The elbow housing of a drink serving robot arm is open at the back, and this piece closes it over the tail of a motor. From the elbow axis, the opening's flat face lies 54 mm behind, 116 wide and 140 high (56 up, 84 down), narrowing to 84 wide below 48 down and arched at the top between ±38, where it is 45.5 up, and falling from there to 45 up at ±53 and 40 up at ±58, with M4 threads 37 up at ±50 and 76 down at ±35; the motor's round tail, 36 mm across and tapered to 30 over its last 3 mm, ends 80 behind, with its centre 52.3 down. The elbow swings through a fork whose root is an oval, 123 mm from the axis at the middle but only 95 at 58 to either side; drinks may be spilt on the cover, foam 2 mm thick seals it, and 60 are needed a year.

The motor's tail and the fork's root squeeze this cover from both sides. Its back lies 89 mm behind the axis and slopes in toward the bottom, which leaves about 1.5 mm over the motor's tail with a 2 mm wall. The sides are bevelled toward the rear, because the oval root leaves least room there. With square sides the tail would pass it by only about 1 mm.

These sloping faces cost nothing extra in printed PA12, and 60 a year would not pay for a mould. It is painted afterwards.

The four corners are notched down to 4 mm seats, so a key reaches the screws straight from behind. Steel sleeves of 6 mm in the seats take the screw force to the housing. The rim has a 1.35 rebate, which sets how far the foam is squeezed.

The model, in CadQuery:

```python
"""Elbow cover."""

import math
import cadquery as cq

SKIN = 2  # wall of the covers
GASKET_GAP = 1.35
LAND, LIP = 4.5, 1.2  # rim of a cover, and the part of it that bears on the casting
COVER_SEAT = 4
WELLS, NOTCH = {3: 6.7, 4: 11}, 20  # round the heads of the cover screws; at a rim they run out as notches
LIMITERS = {3: 4.5, 4: 6}  # steel sleeves through cover and gasket, which carry the heads on the casting
ELBOW_REAR = -54
ELBOW_HALF = 58
BELLY_Y = -84
BELLY_HALF = 42
ELBOW_WAIST = -48
ELBOW_HIP = -31
ELBOW_SHOULDER = 45
ELBOW_CROWN = 56
TAIL_PROFILE = [(ELBOW_REAR + 8, BELLY_Y - 9), (-83, -71), (-89, -32), (-89, 12), (-81, 40), (-64, ELBOW_CROWN + 1), (ELBOW_REAR + 8, ELBOW_CROWN + 2)]
TAIL_PLAN, TAIL_BEVEL = [(ELBOW_REAR + 8, 64), (-75, 64), (-102, 25)], 18  # from the crease 32 below the axis downward the side bevels lean forward, by so much at 100 below it
TAIL_SCREWS = [(37, 50), (37, -50), (-76, 35), (-76, -35)]


def ahead(x):
    """Looks forward; sketch (y, z)."""
    return cq.Workplane("YZ", origin=(x, 0, 0))


def mirrored(points):
    return [*points, *[(x, -y) for x, y in reversed(points) if y]]


def shrunk(outline, inset):
    return outline.offset2D(-inset, "intersection") if inset else outline


def corner_notches(x, spots, d, depth):
    centres = [tuple(v + math.copysign(NOTCH / 2, v) for v in spot) for spot in spots]
    return ahead(x).pushPoints(centres).rect(d + NOTCH, d + NOTCH).extrude(-depth).edges("|X").fillet(d / 2)


def elbow_section(inset=0):
    half = [(ELBOW_SHOULDER + 0.5, 38), (ELBOW_SHOULDER, ELBOW_HALF - 5), (ELBOW_SHOULDER - 5, ELBOW_HALF), (ELBOW_HIP, ELBOW_HALF), (ELBOW_WAIST, BELLY_HALF), (BELLY_Y, BELLY_HALF)]
    section = ahead(ELBOW_REAR).polyline(mirrored(half)).threePointArc((ELBOW_CROWN, 0), half[0]).close()
    return shrunk(section, inset)


def tail_skin(inset=0):
    profile = cq.Workplane("XY", origin=(0, 0, -60)).polyline(TAIL_PROFILE[::-1]).close()
    profile = shrunk(profile, inset).extrude(120).edges("|Z").fillet(3)

    plan, crease = shrunk(cq.Workplane("XZ").polyline(mirrored(TAIL_PLAN)).close(), inset).val(), TAIL_PROFILE[2][1]
    places = [(TAIL_BEVEL, -100, 0), (0, crease, 0), (0, 100, 0)]
    bevels = cq.Solid.makeLoft([plan.moved(cq.Location(place)) for place in places], True)

    return elbow_section(inset).extrude(-40).intersect(profile).intersect(cq.Workplane(obj=bevels))


rim_depth = GASKET_GAP + SKIN
rim = elbow_section().extrude(-rim_depth).cut(elbow_section(LAND).extrude(-rim_depth))
room = (
    tail_skin(SKIN)
    .cut(corner_notches(ELBOW_REAR, TAIL_SCREWS, WELLS[4] + 2 * SKIN, 40))
    .cut(rim)
)

# Holes for the screws or their sleeves, and wells down to the seats of the heads.
holes = ahead(ELBOW_REAR).pushPoints(TAIL_SCREWS).circle(LIMITERS[4] / 2).extrude(-COVER_SEAT)
wells = corner_notches(ELBOW_REAR - COVER_SEAT, TAIL_SCREWS, WELLS[4], 50)

result = (
    tail_skin()
    .cut(room)
    .cut(elbow_section(LIP).extrude(-GASKET_GAP))
    .cut(holes)
    .cut(wells)
)
```
